A robot's carriage runs into a shock absorber at one end of its travel, but the absorber lies below the carriage's plate. We need something under the plate for it to hit.

Measure x from the carriage's middle toward the absorber, y from the absorber's axis and z from the plate's underside. The absorber's 10 mm rod lies along x at z = -19 and should make contact at x = 110. The plate is aluminium, 30 mm thick, but has a pocket from x = 122 on. A belt roller of 80 mm diameter turns about x = 28, y = 13, between z = -2 and -34. The beam passes beneath at z = -46.

The carriage brings 103 J, which the absorber takes in 25 mm. One per robot, 300 robots a year.

The hit averages 103 J / 25 mm = 4.1 kN, 19 mm below the plate, so the piece must resist being tipped off. A plain block of S235 does that without any bend or weld.

It is 30 mm square bar, sawn 40 mm long and drilled. Its length uses the room there is: it starts at x = 70, about 2 mm from the roller, and ends at x = 110 for the contact. Its 30 mm height puts steel all round the rod's end and still leaves 16 mm above the beam.

Two M8 screws go up through 9 mm holes, 22 mm apart along the direction of the hit. The tipping moment of 78 N m pulls about 2.3 kN on the front one, which an M8 bears easily. Both reach the plate where it has its full thickness. Tumbling takes off the saw's burrs, and zinc keeps rust away.

The part in CadQuery (millimetres):

```python
"""Striker. Hangs under the carriage plate and meets the shock absorber"""

import cadquery as cq

M = {8: 9}  # clearance holes
STRIKER_X, STRIKER, STRIKER_SCREWS = (70, 110), 30, (79, 101)

screws = (
    cq.Workplane("XY")
    .pushPoints([(x, 0) for x in STRIKER_SCREWS])
    .circle(M[8] / 2)
    .extrude(-STRIKER)
)

result = (
    cq.Workplane("XY")
    .moveTo(sum(STRIKER_X) / 2, 0)
    .rect(STRIKER_X[1] - STRIKER_X[0], STRIKER)
    .extrude(-STRIKER)
    .cut(screws)
)
```
